One sliding part turns a gripper's piston stroke, 14.3 mm upward, into 10 mm of outward travel at three jaws (0, 120, 240 degrees), and any one jaw may take the whole 4,600 N pulling down. From its lower end in the low position, the piston's 51.8 mm hub holds it up to 6.5 mm, with M4 screws at radius 22 every 60 degrees from 0 and a 3 mm dowel at 30; a stem seal of 52.07 bore sits at 23.6 in a 52 mm guide bore; and a fixed 35.85 mm tube runs through it and must be sealed. Above 26.5 mm there is room for arms 26 wide to radius 40, and a lid lies at 54; each jaw has a T-slot leaning 35 degrees from the axis, 20.4 wide and 5.1 thick, with a 10.4 mm neck on its inner side, its inner face at radius 27.55 at height 39.4. Greased; 400 a year.

Sliding under load calls for a hard skin on a tough core: 42CrMo4 at 30 HRC, nitrided. There is no quench, so the slanted hooks can be milled to size. The blank is turned and its stem ground, and it is held on the stem for milling.

The stem is 51.7 mm and touches only its seal. The head, 12.6 mm high, carries three lands of 51.9 mm that run in the guide bore. The total of 39.4 mm stays 0.3 below the lid when raised.

Each arm ends in a T, 20 mm wide and 5 thick, on a 10 mm web. If one jaw takes everything, its face carries 4,600 / (sin 35° + 0.1 cos 35°) = 7,020 N. Counting only 8 mm of the hook's length, each flange bends at 3,510 × 2.6 × 6 / (8 × 5²) = 274 MPa, well under the steel's yield.

Hook and web taper by 1 mm over their last 3, and so find the jaw's slot from above. The tube's seal lies in the bore at 19 mm, above the screw threads.

The model, in build123d:

```python
"""Wedge."""

from math import cos, radians, sin, tan
from build123d import *

JAW_ANGLES = (0, 120, 240)
WEDGE_ANGLE = 35  # from the axis
GUIDE_PLAY = 0.1  # 0.03 a side is left after hard anodising, so that any jaw or wedge runs in any housing
LEAD = 0.5  # lead-in chamfers
SMALL_LEAD, THREAD_LEAD = 0.3, 0.2
REAM_STOCK, REAM_ROOM = 0.2, 0.6  # the drill is so much thinner and deeper
PITCH = {3: 0.5, 4: 0.7, 5: 0.8, 8: 1.25}
CORE = {3: 2.5, 4: 3.3, 5: 4.2, 8: 6.8}
DRILL_POINT = 140
QUAD_DEPTH = 2.25
QUAD_WIDTH = 3.2
SEAL_LEAD, SEAL_LEAD_L = 0.6, 1.2  # cones that a seal slides over
GUIDE_D = 52  # one bore, in line with the cylinder, holds the stem's seal and guides the wedge's head
FOOT_W = 32
DOWEL_PRESS = 0.02
TUBE_D = 36
TUBE_PLAY = 0.15
TUBE_ROOM = 0.3
HEAD_ROOM = 4.3
STEM_SEAT_Z = 8.5
PISTON_SCREW_R, PISTON_SCREW_L, PISTON_SCREWS = 22, 12, 6
PISTON_PIN_D = 3
PISTON_PIN_DEPTH = 4.5
PISTON_PIN_ANGLE = 30
STEM_D = 51.7  # the stem touches only its seal
LAND_D = GUIDE_D - GUIDE_PLAY  # three lands on the head, between the arms, run in the housing
STEM_L, HEAD_H, HEAD_D = 26.8, 12.6, 79
WEDGE_H = STEM_L + HEAD_H
RELIEF_W, RELIEF_DEPTH = 1.3, 0.4
TUBE_SEAL_Z = 19
HOOK_R = 27.6  # the hook's inner face, at the top of the head
HOOK_W, HOOK_T, WEB_W, WEB_L, HOOK_ROOT = 20, 5, 10, 5, 5
HOOK_L = HEAD_H / cos(radians(WEDGE_ANGLE))
HOOK_LEAD, HOOK_LEAD_L = 1, 3  # hook and web taper at their lower end, and so find the jaw's slot
OUTWARD = (Align.MIN, Align.CENTER)


def polar(r, angle, z=0):
    return (r * cos(radians(angle)), r * sin(radians(angle)), z)


def under(r, angle, z=0):
    """A plane that looks downward."""
    return Plane(polar(r, angle, z), z_dir=(0, 0, -1))


def slant(x, z):
    """The section across a hook: x is square to its working faces, z runs up along them."""
    lean = radians(WEDGE_ANGLE)
    return Plane((x, 0, z), x_dir=(cos(lean), 0, sin(lean)), z_dir=(-sin(lean), 0, cos(lean)))


def groove(r, depth, z, width):
    """Four corners of a seal groove in a profile; a negative width runs downward."""
    return [(r, z - width / 2), (r + depth, z - width / 2), (r + depth, z + width / 2), (r, z + width / 2)]


def turned(profile):
    """The body of revolution of a list of (radius, height)."""
    with BuildPart() as body:
        with BuildSketch(Plane.XZ):
            Polygon(*profile, align=None)
        revolve(axis=Axis.Z)
    return body.part


def point_length(d, point=DRILL_POINT):
    return d / 2 / tan(radians(point / 2))


def drill_depth(size, thread):
    return thread + 2.5 * PITCH[size]


def hole(d, depth, lead=0, core=None, core_depth=None, point=DRILL_POINT):
    """What a drill, and a tap or reamer after it, takes away below z = 0."""
    core, core_depth = core or d, core_depth or depth
    profile = [(0, 0), (d / 2 + lead, 0), (d / 2, -lead), (d / 2, -depth), (core / 2, -depth), (core / 2, -core_depth),
               (0, -core_depth - point_length(core, point))]
    return turned(list(dict.fromkeys(profile)))


def tapped(size, thread):
    return hole(size, thread, THREAD_LEAD, CORE[size], drill_depth(size, thread))


def reamed(d, depth, play=0):
    return hole(d + play, depth, SMALL_LEAD, d - REAM_STOCK, depth + REAM_ROOM)


PISTON_THREAD = PISTON_SCREW_L - (STEM_SEAT_Z - HEAD_ROOM) + 1.7


def hook_taper(half):
    """Start and end of the lead-in on a flank of hook or web: how far down the hook, and how far beside its middle."""
    return [(HOOK_L - HOOK_LEAD_L, half), (HOOK_L + HOOK_LEAD_L, half - 2 * HOOK_LEAD)]


stem, bore, head = STEM_D / 2, (TUBE_D + TUBE_ROOM) / 2, HEAD_D / 2
with BuildPart() as wedge:
    with BuildSketch(Plane.XZ):
        Polygon((bore + LEAD, 0), (stem - SEAL_LEAD, 0), (stem, SEAL_LEAD_L),
                *groove(stem, -RELIEF_DEPTH, STEM_L - RELIEF_W / 2, RELIEF_W)[:3],
                (head - LEAD, STEM_L), (head, STEM_L + LEAD), (head, WEDGE_H), (bore + LEAD, WEDGE_H), (bore, WEDGE_H - LEAD),
                *groove(bore, QUAD_DEPTH - (TUBE_ROOM + TUBE_PLAY) / 2, TUBE_SEAL_Z, -QUAD_WIDTH),
                (bore, LEAD), align=None)
    revolve(axis=Axis.Z)
    with BuildSketch(Plane.XY.offset(STEM_L)):  # the head is cut away to the guide lands, between three arms
        Circle(HEAD_D)
        Circle(LAND_D / 2, mode=Mode.SUBTRACT)
        with PolarLocations(0, 3):
            Rectangle(HEAD_D, HOOK_W, align=OUTWARD, mode=Mode.SUBTRACT)
        fillet([v for v in vertices() if abs(Vector(v).length - LAND_D / 2) < 0.01], HOOK_ROOT)
    extrude(amount=HEAD_H, mode=Mode.SUBTRACT)
    chamfer(faces().sort_by(Axis.Z)[-1].outer_wire().edges(), SMALL_LEAD)
    for angle in JAW_ANGLES:  # each arm becomes a slanted T
        section = Rot(0, 0, angle) * slant(HOOK_R, WEDGE_H).location
        with BuildSketch(section):
            with Locations((HOOK_T, 0)):
                Rectangle(HEAD_H, FOOT_W, align=OUTWARD)
            with Locations((-WEB_L, (WEB_W + HOOK_W) / 2), (-WEB_L, -(WEB_W + HOOK_W) / 2)):
                Rectangle(WEB_L, HOOK_W, align=OUTWARD)
        extrude(amount=2 * HEAD_H, both=True, mode=Mode.SUBTRACT)
        for half, depth in ((HOOK_W / 2, HOOK_T), (WEB_W / 2, -WEB_L)):  # lead-ins
            with BuildSketch(section * Rot(0, 90, 0)):
                start, end = hook_taper(half)
                Polygon(start, end, (end[0], half), align=None)
                mirror(about=Plane.XZ)
            extrude(amount=depth, dir=Plane(section).x_dir, mode=Mode.SUBTRACT)
    with Locations(*[under(PISTON_SCREW_R, k * 360 / PISTON_SCREWS) for k in range(PISTON_SCREWS)]):
        add(tapped(4, PISTON_THREAD), mode=Mode.SUBTRACT)
    with Locations(under(PISTON_SCREW_R, PISTON_PIN_ANGLE)):
        add(reamed(PISTON_PIN_D, PISTON_PIN_DEPTH, -DOWEL_PRESS), mode=Mode.SUBTRACT)

result = wedge.part
```
